The front half of a small robot's head: it gives the robot its armoured look, in colour, and takes the knocks when it falls. 2,000 a year. Datum: middle of the head's underside; y back, z up, mm.

- Neck: flat on top; the head sits on it tipped forward by 1 degree. Two M2 bolts from below at x ±10, y -3, with square nuts 4 across, which nobody can hold once the head is on. A lead 4 wide rises at x 0, y 6.5.
- Rear half: meets this one on the plane y 11. One 2 mm self-tapping screw from behind, at x 0, z 32, bites from y -11. Four ribs of the rear half reach 3 past the seam, along the insides of this half's side walls at z 14 and 36, and locate the two.
- Eye board: 26 wide, z 4 to 27.5, front face at y -11.1, screws at x ±7.5, z 8. Its two LEDs, at x ±7, z 21, must be seen from the front and obliquely.
- Visor: 1.2 thick, glued behind the eye opening, z 12 to 33 at the front, spreading to z 10.3 and 34.7 at its ends, y -1.

Facets, screw posts and nut pockets in one piece call for moulding, and ABS takes knocks and paint well. The shape is drawn so that a plain two-part mould, opening fore and aft, makes it without slides.

The head is widest at the seam, 44 mm without its ears, so the 2 mm walls, 1.6 mm on the sunk cheeks, taper forward from there, and the floor rises by 1 degree, which the head's tilt takes up. The eye opening wraps round the cheeks but closes to a point toward the back, so the cavity can form it in the same straight pull. The slots for bolts and leads run out to the seam, and their sides lean 4 degrees, where core and cavity shut on each other.

Beside each bolt two ribs leave about 4.2 mm for the 4 mm nut and keep it from turning. Posts 4.2 mm across at the tip, with holes that narrow from 1.6 to 1.4 mm, take the self-tapping screws of the eye board and the rear half.

The part in FreeCAD (millimetres):

```python
"""Face shell."""

import math

import FreeCAD as App
import Part
from FreeCAD import Vector

PILOT = 1.6
NUT_AF = 4
BOARD_T = 1.6
NECK_BOLTS, NECK_WAY = [(-10, -3), (10, -3)], (0, 6.5, 7)
HELMET_WALL, HELMET_SEAM, HELMET_DRAFT = 2, 11, 1  # the shells part across the ears, where the helmet is widest
SHUT_OFF = 4  # the lean of the floor slots' sides, along which cavity and core shut on each other
BROW_BEVEL = (36.5, 2.5)  # where it leaves the face, and how far back it reaches
FACE_Y, BROW_Z, CROWN_Z, CROWN_HALF, HELMET_HALF, TEMPLE_Z, JAW_Z = -25, 39.5, 47, 7, 22, 42, 8
CHEEK = (18.5, -13)
FACE_FACETS = [  # three corners of each flat
    [(0, FACE_Y, 0), (9.5, FACE_Y, 0), (0, FACE_Y, BROW_Z)],
    [(9.5, FACE_Y, 0), (CROWN_HALF, FACE_Y, BROW_Z), (*CHEEK, 20)],
    [(*CHEEK, 0), (*CHEEK, BROW_Z), (HELMET_HALF, HELMET_SEAM, 0)],
    [(0, FACE_Y, BROW_BEVEL[0]), (CROWN_HALF, FACE_Y, BROW_BEVEL[0]), (0, FACE_Y + BROW_BEVEL[1], BROW_Z)],
    [(0, FACE_Y, BROW_Z), (0, HELMET_SEAM, CROWN_Z), (CROWN_HALF, HELMET_SEAM, CROWN_Z)],
    [(CROWN_HALF, FACE_Y, BROW_Z), (CROWN_HALF, HELMET_SEAM, CROWN_Z), (HELMET_HALF, HELMET_SEAM, TEMPLE_Z)],
    [(*CHEEK, JAW_Z), (HELMET_HALF, HELMET_SEAM, JAW_Z), (19, HELMET_SEAM, 0)],
    [(0, HELMET_SEAM, 0), (19, HELMET_SEAM, 0), (0, FACE_Y, (HELMET_SEAM - FACE_Y) * math.tan(math.radians(HELMET_DRAFT)))],
]
EYE_WINDOW = [(-27, 13.2), (-11, 13.6), (-2.5, 23.5), (-11, 31), (-27, 31.4)]  # seen from the side
BROW = [(-9.5, 25), (9.5, 25), (13.5, 32), (-13.5, 32)]  # seen from the front
CHEEK_LINE, CHEEK_STEP = [(5, 46), (2.5, 34), (1, 18), (-3, 4)], 0.4
EAR_Z, EAR_D, EAR_RISE = 25.5, 17, 3
GROOVE_W, GROOVE_DEEP = 0.8, 0.3
JAW_LINE = [(13.5, 11.5), (14.2, 6), (16, 1.5)]  # seen from the front
EAR_GROOVES = (EAR_Z - 2, EAR_Z + 2)
HELMET_SCREW_Z, HELMET_SCREW_Y = 32, -11
EYE_BOARD_Y = -9.5
EYE_POSTS = [(-7.5, 8), (7.5, 8)]


def outline(points):
    """The face of a polygon."""
    return Part.Face(Part.makePolygon(points + points[:1]))


def both_sides(shape):
    """The shape and its mirror image on the other side of the helmet."""
    return Part.makeCompound([shape, shape.mirror(Vector(0, 0, 0), Vector(1, 0, 0))])


def facet_plane(corners, side=1):
    """A point and the normal of one of the helmet's flats, facing out."""
    a, b, c = (Vector(side * x, y, z) for x, y, z in corners)
    normal = (b - a).cross(c - a).normalize()
    return a, normal if normal.dot(a - Vector(0, 5, 24)) > 0 else normal * -1


def beyond_facet(corners, side=1, inset=0):
    """A block of all that lies outside a flat, from `inset` under it."""
    point, normal = facet_plane(corners, side)
    block = Part.makeBox(200, 200, 100, Vector(-100, -100, -inset))
    return block.transformed(App.Placement(point, App.Rotation(Vector(0, 0, 1), normal)).toMatrix())


def helmet_form(inset=0):
    """The faceted body before the seam, `inset` under the outer faces."""
    form = Part.makeBox(60, 50, 70, Vector(-30, HELMET_SEAM - 50, CROWN_Z / 2 - 35))
    for corners in FACE_FACETS:
        for side in (1, -1) if abs(facet_plane(corners)[1].x) > 0.01 else (1,):
            form = form.cut(beyond_facet(corners, side, inset))
    form = form.Solids[0]
    return form.makeFillet(0.8, [e for e in form.Edges if abs(e.CenterOfMass.y - HELMET_SEAM) > 0.01])


def ear_domes(inset=0):
    """The halves of both round ear bosses that lie on one shell."""
    rim, foot = EAR_D / 2 - inset, HELMET_HALF - 1.5 - inset
    top = HELMET_HALF + EAR_RISE - inset
    # The dome is a sphere about a point on the ear's axis
    rise, reach = top - (foot + 2.6), rim - 0.5
    radius = (rise**2 + reach**2) / (2 * rise)
    half_angle = math.atan2(rise, reach)
    apex = Vector(top, HELMET_SEAM, EAR_Z)
    middle = Vector(top - radius * (1 - math.cos(half_angle)), HELMET_SEAM, EAR_Z + radius * math.sin(half_angle))
    edge = Vector(foot + 2.6, HELMET_SEAM, EAR_Z + reach)
    sides = Part.makePolygon([apex, Vector(foot, HELMET_SEAM, EAR_Z), Vector(foot, HELMET_SEAM, EAR_Z + rim), edge])
    profile = Part.Face(Part.Wire(sides.Edges + [Part.Arc(edge, middle, apex).toShape()]))
    return both_sides(profile.revolve(Vector(0, HELMET_SEAM, EAR_Z), Vector(1, 0, 0), 180))


def helmet_room():
    return helmet_form(HELMET_WALL).fuse(ear_domes(HELMET_WALL))


def post(x, z, y0, y1, d):
    """A moulded post or core pin along y, d across at its tip y1, with 0.6 degrees of draft."""
    grown = abs(y1 - y0) * math.tan(math.radians(0.6))
    return Part.makeCone(d / 2 + grown, d / 2, abs(y1 - y0), Vector(x, y0, z), Vector(0, y1 - y0, 0))


def floor_slots():
    """They widen toward the seam, where they are open: two for the neck bolts and one for the leads."""
    lean = math.radians(SHUT_OFF)
    slots = []
    for x, y, width in [*[(*p, 2.4) for p in NECK_BOLTS], NECK_WAY]:
        half, start = width / 2 * math.cos(lean), y - width / 2 * math.sin(lean)
        mouth = half + (HELMET_SEAM - start) * math.tan(lean)
        corners = [
            Vector(x - half, start, -HELMET_WALL),
            Vector(x - mouth, HELMET_SEAM, -HELMET_WALL),
            Vector(x + mouth, HELMET_SEAM, -HELMET_WALL),
            Vector(x + half, start, -HELMET_WALL),
        ]
        end = Part.Arc(corners[3], Vector(x, y - width / 2, -HELMET_WALL), corners[0]).toShape()
        face = Part.Face(Part.Wire(Part.makePolygon(corners).Edges + [end]))
        slots.append(face.extrude(Vector(0, 0, 2 * HELMET_WALL + 1)))
    return Part.makeCompound(slots)


def nut_ribs():
    """Two on the floor beside each neck bolt keep its square nut from turning"""
    x, half = NECK_BOLTS[1][0], NUT_AF / 2 + 0.2
    ribs = []
    for s in (1, -1):
        middle = x + s * (half + 0.5)
        sections = []
        for y, grow in ((HELMET_SEAM - 4, 0), (FACE_Y, 0.3)):
            x0, x1, top = middle - 0.5 - grow, middle + 0.5 + grow, 3.5 + grow
            sections.append(Part.makePolygon([Vector(x0, y, 1), Vector(x1, y, 1), Vector(x1, y, top), Vector(x0, y, top), Vector(x0, y, 1)]))
        ribs.append(Part.makeLoft(sections, True))
    return both_sides(Part.makeCompound(ribs)).common(helmet_form(HELMET_WALL / 2))


def ear_grooves():
    """Two across each ear boss."""
    length = 2 * EAR_RISE - 2.6
    grooves = Part.makeCompound([
        Part.makeBox(length, EAR_D, GROOVE_W, Vector(HELMET_HALF + EAR_RISE - length / 2, HELMET_SEAM - EAR_D / 2, z - GROOVE_W / 2))
        for z in EAR_GROOVES
    ])
    return both_sides(grooves.cut(ear_domes().translated(Vector(-GROOVE_DEEP, 0, 0))))


def jaw_slot():
    """The face of a round-ended slot along the jaw line."""
    line = [Vector(x, 0, z) for x, z in JAW_LINE]
    centre = Part.Arc(*line).toShape().Curve.Center
    out = [(p - centre).normalize() * (GROOVE_W / 2) for p in line]
    outer = [p + o for p, o in zip(line, out)]
    inner = [p - o for p, o in zip(line, out)]
    first_tip = line[0] + Vector(0, 1, 0).cross(out[0])
    last_tip = line[2] - Vector(0, 1, 0).cross(out[2])
    arcs = [
        Part.Arc(*outer),
        Part.Arc(outer[2], last_tip, inner[2]),
        Part.Arc(inner[2], inner[1], inner[0]),
        Part.Arc(inner[0], first_tip, outer[0]),
    ]
    return Part.Face(Part.Wire([a.toShape() for a in arcs]))


jaw = jaw_slot().extrude(Vector(0, FACE_Y, 0))
jaw = both_sides(jaw.common(beyond_facet(FACE_FACETS[1], inset=GROOVE_DEEP)))

window = outline([Vector(-HELMET_HALF - 1, y, z) for y, z in EYE_WINDOW]).extrude(Vector(2 * (HELMET_HALF + 1), 0, 0))
window = window.cut(outline([Vector(x, 0, z) for x, z in BROW]).extrude(Vector(0, -30, 0)))

cheek_side = [*CHEEK_LINE, (FACE_Y, CHEEK_LINE[-1][1]), (FACE_Y, CHEEK_LINE[0][1])]
cheeks = outline([Vector(0, y, z) for y, z in cheek_side]).extrude(Vector(HELMET_HALF + 1, 0, 0))
cheeks = both_sides(cheeks.common(beyond_facet(FACE_FACETS[2], inset=CHEEK_STEP)))

shell = helmet_form().cut(cheeks)
shell = shell.fuse(ear_domes())
for tool in (jaw, ear_grooves(), helmet_room(), window, floor_slots()):
    shell = shell.cut(tool)
shell = shell.fuse(nut_ribs())
# Posts for the eye board and for the rear shell's screw
for x, z, tip in [*[(*p, EYE_BOARD_Y - BOARD_T) for p in EYE_POSTS], (0, HELMET_SCREW_Z, HELMET_SCREW_Y)]:
    shell = shell.fuse(post(x, z, FACE_Y + HELMET_WALL - 0.5, tip, 4.2))
    shell = shell.cut(post(x, z, tip, tip - 11, PILOT - 0.22))

result = shell.removeSplitter()
Part.show(result)
```
